This plate joins the drive head of a belt axis to its beam and carries the buffers at that end. Datum: beam centreline (y = 0) and underside (z = 0).

- Beam: 180 × 90 mm, M8 threads at y ±67.5, z 22.5 and 67.5.
- Head: 90 mm wide, 100 mm with its side covers, from z 19 to 138. It has M8 threads at y ±37, z 43.5 and 113.5, and 6 mm dowels at y ±37, z 58.5, standing out 8 mm.
- Belt: 50 mm wide, passing at z 32.5 to 38.7 and at z 118.3 to 124.5.
- Two 25 mm buffers on the beam's side, M8 studs 14 mm long, at y ±47.5, z 125.5.

The belt pulls the head toward the beam with up to 12.3 kN at z 78.5. The carriage may press 4,300 N on the buffer pair. Build 150 a year.

The belt's pull closes this joint, so the plate mainly has to be flat, square and thick enough for its holes. It is milled from 6061-T6 plate, 15 mm thick, and anodised. The M8 counterbores leave 6.8 mm under the heads, and the dowel holes stay blind at 8.5 mm.

The head has the threads, so its four screws go in from the beam's side. The beam covers the lower two, so the plate is fitted to the head first. The four beam screws go in from the other side, at 67.5 mm, where a key passes beside the head.

Two windows, 60 × 14 mm with round ends, leave at least 4 mm beside the belt and 3.5 mm above and below it. The outline follows the beam up to z 88, then narrows in rounded shoulders to a top at z 138, level with the buffers. Their studs screw straight into the plate. Each buffer partly covers an upper head screw, so it goes on after the screws.

The model, in build123d:

```python
"""Drive end plate. x runs across the beam (the brief's y), y up (the brief's z), and z from the head's face to the beam's."""

from math import cos, radians, sin, sqrt
from build123d import *

def grid(xs, ys):
    return [(x, y) for x in xs for y in ys]


def both(*sizes):
    return sorted(sign * size for size in sizes for sign in (-1, 1))


CLEARANCE = {4: 4.5, 6: 6.6, 8: 9.0, 10: 11.0}
COUNTERBORE = {4: (8, 4.2), 6: (11, 6.5), 8: (14, 8.2)}  # diameter, depth
BUFFER_D = 25
BEAM_W = 180
GRID = 45
INNER_SLOT, OUTER_SLOT = GRID / 2, 1.5 * GRID
PORTS = grid(both(OUTER_SLOT), (INNER_SLOT, OUTER_SLOT))  # y, z
PLATE_T, PLATE_H, PLATE_FOOT_R = 15, 138, 3
SHOULDER_Y, SHOULDER_R, SHOULDER_ANGLE, SHOULDER_FOOT = 55, 20, 20, 88
BUFFER_Z = PLATE_H - BUFFER_D / 2
HEAD_BUFFER_Y = 47.5
WINDOW_L, WINDOW_H, WINDOW_OFFSET = 60, 14, 43  # belt windows
HEAD = 119
AXIS_Z = PLATE_H - HEAD / 2
HEAD_SCREWS = grid(both(37), both(35))
HEAD_DOWELS = grid(both(37), [-20])
DOWEL_D = 6
DOWEL_DEPTH = 8.5
REAM_RUN_OUT, REAM_STOCK = 0.7, 0.2


def reamed(diameter, depth):
    """A blind H7 hole at each current location."""
    Hole(diameter / 2, depth)
    Hole((diameter - REAM_STOCK) / 2, depth + REAM_RUN_OUT)


def counterbored(size, bore=None):
    """A cap screw's through hole at each current location."""
    diameter, depth = bore or COUNTERBORE[size]
    CounterBoreHole(CLEARANCE[size] / 2, diameter / 2, depth)


def end_plate_outline():
    lean = radians(SHOULDER_ANGLE)
    crest = Vector(SHOULDER_Y + SHOULDER_R * cos(lean), PLATE_H - SHOULDER_R * (1 - sin(lean)))
    down, foot = Vector(sin(lean), -cos(lean)), Vector(BEAM_W / 2, SHOULDER_FOOT)
    reach = foot - crest - Vector(cos(lean), sin(lean)) * SHOULDER_R
    hollow = crest + down * (reach.dot(down) - sqrt(SHOULDER_R**2 - reach.cross(down).length ** 2))
    with BuildSketch() as outline:
        with BuildLine():
            FilletPolyline((0, 0), (BEAM_W / 2, 0), foot, radius=PLATE_FOOT_R)
            RadiusArc(foot, hollow, SHOULDER_R)
            Line(hollow, crest)
            RadiusArc(crest, (SHOULDER_Y, PLATE_H), -SHOULDER_R)
            Line((SHOULDER_Y, PLATE_H), (0, PLATE_H))
            mirror(about=Plane.YZ)
        make_face()
    return outline.face()


with BuildPart() as plate:
    extrude(end_plate_outline(), PLATE_T, dir=(0, 0, 1))
    with BuildSketch():
        with Locations((0, AXIS_Z)), Locations(grid([0], both(WINDOW_OFFSET))):
            SlotOverall(WINDOW_L, WINDOW_H)
    extrude(amount=PLATE_T, mode=Mode.SUBTRACT)
    with Locations([Location((y, z, 0), (180, 0, 0)) for y, z in PORTS]):
        counterbored(8)
    with Locations((0, AXIS_Z, PLATE_T)), Locations(HEAD_SCREWS):
        counterbored(8)
    with Locations([Location((y, AXIS_Z + z, 0), (180, 0, 0)) for y, z in HEAD_DOWELS]):
        reamed(DOWEL_D, DOWEL_DEPTH)
    with Locations(grid(both(HEAD_BUFFER_Y), [BUFFER_Z])):
        Hole(4)

result = plate.part
```
